An air-operated KF16 vacuum valve shuts by pressing a poppet onto a flat seat. Design the poppet, 2,500 a year. Heights count from the seat, valve shut.

- Seat: flat from Ø16.6 outwards. An 18 × 3 mm FKM ring is squeezed 20%, to a metal stop. It stays in when the poppet lifts, and traps no gas.
- Retainer forming the ring's inner flank: Ø16.5 foot, ending at 3.2 mm.
- Bellows: 316L, Ø40 outside, Ø30 inside, 0.15 mm wall. Joins leak-tight at 18 mm; air inside, vacuum outside.
- Spring: Ø26 outside, Ø18.8 inside, ending at 20 mm.
- Stem: M8 × 1.25 stud, 12 mm long, shoulder at 27 mm. Tightened to 8 N m without twisting the bellows.
- Lifted 10 mm, it leaves a Ø16 side port, axis at 20 mm, free to flow. Shell bore Ø47.8.
- Loads: 400 N onto the seat; 1,576 N on the stud if the poppet jams.
- 1e-8 mbar; 150 °C bake.

The bellows decides the material: 316L welds to 316L. I turn the poppet from bar and mill two flats.

A 0.5 mm lip at Ø40 melts with the thin bellows, and a Ø29.9 spigot centres it. Below, a Ø16 waist faces the side port when open, and the Ø28 disc leaves 9.9 mm to the shell.

The ring's groove is 2.4 mm deep, so 0.6 mm of cord stands out for the 20% squeeze. Its outer flank undercuts at 66° to hold the ring. A Ø1 hole vents it, 0.5 mm clear of the sealing floor.

The disc's web is thinnest, 1.8 mm, above the retainer's recess. With all the seat load at the rim it sees 400 / (π × 16) × 5.7 × 6 / 1.8² = 84 MPa, which 316L bears.

The Ø18 hub pilots the spring. Its M8 thread is blind, with 7.3 mm of metal below, so air cannot pass. Flats 13 mm apart on the waist take the tightening torque, sparing the bellows.

The model, in build123d:

```python
"""Poppet. Valve disc on a waist that keeps the bellows clear of the side port; its hub takes the stem and pilots the spring."""

from math import radians, tan
from build123d import *

M8 = 8
BREAK = 0.3
PLAY = 0.1
BELLOWS_D, BELLOWS_BORE, LIP, LIP_NECK_D, CUFF = 40, 30, 0.5, 34, 2
DISC_D, DISC_T, WAIST_D, WAIST_L, WAIST_FLATS, WAIST_FLATS_L = 28, 5, 16, 10, 13, 8
POPPET_H, PILOT_D, HUB_H = 18, 18, 27
DOVETAIL_MOUTH, DOVETAIL_DEPTH, DOVETAIL_ANGLE, DOVETAIL_LIP, DOVETAIL_ROOT = 2.5, 2.4, 66, 0.25, 0.4
RETAINER_D = 16.6
RETAINER_H = 3.2
BLEED_D = 1
BLEED_H = 1.4
UNDERCUT = 2 / tan(radians(DOVETAIL_ANGLE))  # on the diameter, for each mm of depth
M8_DRILL, HUB_DRILL_DEPTH, HUB_TAP_DEPTH = 6.8, 16.5, 14
SEAT_RING = (18, 3)


def half_section(*corners):
    """Sketch to revolve about Z, from (diameter, height) corners."""
    with BuildSketch(Plane.XZ, mode=Mode.PRIVATE) as sketch:
        with BuildLine():
            Polyline([(d / 2, z) for d, z in corners], close=True)
        make_face()
    return sketch.sketch


def groove(outside, root, start, width):
    """Corners of a square groove, here the waist, from the bottom up."""
    return [(outside, start), (root, start), (root, start + width), (outside, start + width)]


def rims(piece, *corners):
    """The round edges at these (diameter, height) corners."""
    return [e for e in piece.edges().filter_by(GeomType.CIRCLE) for d, z in corners
            if abs(e.radius - d / 2) + (e.arc_center - Vector(0, 0, z)).length < 0.001]


cuff, seat, mouth = BELLOWS_BORE - PLAY, POPPET_H + CUFF, sum(SEAT_RING) + DOVETAIL_MOUTH
root = (mouth + UNDERCUT * DOVETAIL_DEPTH, DOVETAIL_DEPTH)
with BuildPart() as poppet:
    revolve(half_section((0, RETAINER_H), (RETAINER_D, RETAINER_H), (RETAINER_D, DOVETAIL_DEPTH), root, (mouth, 0),
                         (DISC_D, 0), *groove(DISC_D, WAIST_D, DISC_T, WAIST_L)[:3], (LIP_NECK_D, DISC_T + WAIST_L),
                         (LIP_NECK_D, POPPET_H - LIP), (BELLOWS_D, POPPET_H - LIP), (BELLOWS_D, POPPET_H),
                         (cuff, POPPET_H), (cuff, seat), (PILOT_D, seat), (PILOT_D, HUB_H), (0, HUB_H)))
    chamfer(rims(poppet, (DISC_D, 0), (cuff, seat), (PILOT_D, HUB_H)), BREAK)
    fillet(rims(poppet, (mouth, 0)), DOVETAIL_LIP)
    fillet(rims(poppet, root), DOVETAIL_ROOT)
    with Locations(Plane((DISC_D / 2, 0, BLEED_H), z_dir=(1, 0, 0))):
        Hole(BLEED_D / 2, DISC_D / 2)  # vents the dovetail, clear of its sealing floor
    with Locations((0, 0, DISC_T + WAIST_L / 2)), GridLocations(WAIST_FLATS + WAIST_D, 0, 2, 1):
        Box(WAIST_D, WAIST_D, WAIST_FLATS_L, mode=Mode.SUBTRACT)  # spanner flats
    with Locations((0, 0, HUB_H)):
        Hole(M8 / 2, HUB_TAP_DEPTH)
        Hole(M8_DRILL / 2, HUB_DRILL_DEPTH)

result = poppet.part
```
